Growers set the coarse cutting height of a mower by moving loose rings along its caster shafts, from above the bearing to below it. The shaft is 25.4 mm in diameter. The rings bear on the 35 mm flange of a bronze bush, on the fork's flat crown and on each other, and share the shaft with one longer ring of 50.8 mm. Steps of 10 to 15 mm are wanted. Those below the bearing carry the caster's load, up to 1.3 kN, while the fork swivels. They are handled in the field with dirty gloves and stay out in the wet. 1,800 a year.

A height of 12.7 mm lies within the wanted step, and four rings equal the long one, so they can be exchanged for it.

The bore is 25.8 mm: 0.4 mm of play lets a ring slide over a dirty shaft without tilting and jamming. The outside is 34.5 mm, just inside the bush's flange, so the whole face bears on bronze and no edge hangs over it. Inside the 0.5 mm chamfers each face has 317 mm², and 1.3 kN presses it with only 4 MPa. Mild steel is enough.

The rings are turned from tube, which leaves little to cut and gives two parallel faces. Chamfers on all four edges protect gloves and the bronze. Zinc plating keeps them free to slide after a winter outside, where paint would chip off the faces.

The part in CadQuery (millimetres):

```python
"""Spacer."""

import cadquery as cq

SPACER_H = 12.7


def ring_profile(bore, outside, z0, z1, edge=0.5):
    """A chamfered ring's corners (r, z)."""
    a, b = bore / 2, outside / 2
    return [(a + edge, z0), (b - edge, z0), (b, z0 + edge), (b, z1 - edge), (b - edge, z1), (a + edge, z1), (a, z1 - edge), (a, z0 + edge)]


SPACER = ring_profile(25.8, 34.5, 0, SPACER_H)


def make_spacer():
    return cq.Workplane("XZ").polyline(SPACER).close().revolve(360, (0, 0), (0, 1))


result = make_spacer()
```
